The shaft carries the rotor of a 12 kVA alternator, bolted straight to a diesel engine. The crankshaft holds one end and a ball bearing the other.

All positions are distances from the engine's output face:

- Crankshaft: male taper 1:5, 30 mm in diameter at 20, ending at 55; M12 thread in its end, from 55 back to 27
- Fan hub: bore 44, from 24 to 52
- Rotor core: bore 38, from 96 to 266
- Bearing 6205 (25 x 52 x 15): from 306 to 321
- Slip rings: bore 22, from 323 to 353
- Two 2 mm field wires run from the rotor to the slip rings, past the bearing's bore
- 38 N m at 3,000 rpm; rotor about 14 kg; air gap 0.8 mm
- The rotor must come off the taper with workshop tools
- 400 a year

Every seat must run true to the crankshaft's taper, so the shaft is one piece of C45. Its taper socket and 44 mm seat are turned in one chucking, and the other seats are trued to them. The diameters fall toward the free end, 44.06, 38.08, 32, 25.01 and 22.08 mm, so each part slides on from its own end and presses on its own seat. The 32 mm step is the bearing's shoulder; the bearing seat is ground.

A matching taper socket takes the crankshaft. A long M12 bolt through the 14 mm bore draws it tight, over a washer 30 mm wide and 6 mm thick: the bolt's head, 18 mm across flats, would barely span the bore's 17 mm mouth. At 20 kN and a friction of 0.12 the taper holds about 140 N m, against 38. To free it, an M16 bolt in the threaded outer end pushes a rod against the crankshaft.

Stiffness is ample: 140 N in the middle of 280 mm bends the 38 mm section by about 0.003 mm. A milled groove, 5 mm wide with its floor 10 mm from the axis, takes the wires under the bearing.

The model, in CadQuery:

```python
"""Rotor shaft."""

import cadquery as cq

CHAMFER = 0.5
TAPER_D, TAPER, TAPER_AT = 30, 0.2, 20  # 1:5 crankshaft taper
STATOR_AT = 96
STATOR_L = 170
BEARING_AT = 306
SHAFT_AT, SHAFT_END, SHAFT_BORE, SOCKET_END = 24, 354, 14, 60
SHAFT_STEPS = ((44.06, STATOR_AT), (38.08, STATOR_AT + STATOR_L + 2), (32, BEARING_AT), (25.01, 323), (22.08, SHAFT_END))  # diameter, to; knurled under the rotor core and the slip rings
JACK_THREAD = 16
JACK_L = 24
CENTRE_D = 17
WIRE_GROOVE, GROOVE_W, GROOVE_FLOOR = (296, 321), 5, 10  # takes the field's two leads under the bearing


def taper_r(z):
    return (TAPER_D - TAPER * (z - TAPER_AT)) / 2


def shaft_outline():
    """From the socket to the slip rings; each seat has a chamfer that leads the pressed part on."""
    points, start = [(SHAFT_STEPS[0][0] / 2 - CHAMFER, SHAFT_AT)], SHAFT_AT + CHAMFER
    for d, end in SHAFT_STEPS:
        points += [(d / 2, start), (d / 2, end - CHAMFER), (d / 2 - CHAMFER, end)]
        start = end
    return points


shaft = (
    cq.Workplane("XZ")
    .polyline([
        (taper_r(SHAFT_AT), SHAFT_AT),
        *shaft_outline(),
        (SHAFT_BORE / 2, SHAFT_END),
        (SHAFT_BORE / 2, SOCKET_END),
        (taper_r(SOCKET_END), SOCKET_END),
    ])
    .close()
    .revolve(360, (0, 0, 0), (0, 1, 0))
)

# jacking thread, and the centre that the seats are turned on
shaft = (
    shaft.faces(">Z")
    .workplane(origin=(0, 0, SHAFT_END))
    .cskHole(JACK_THREAD, CENTRE_D, 60, depth=JACK_L)
)

groove = (
    cq.Workplane("YZ", origin=(GROOVE_FLOOR, 0, sum(WIRE_GROOVE) / 2))
    .slot2D(WIRE_GROOVE[1] - WIRE_GROOVE[0] + GROOVE_W, GROOVE_W, 90)
    .extrude(GROOVE_FLOOR)
)

result = shaft.cut(groove)
```
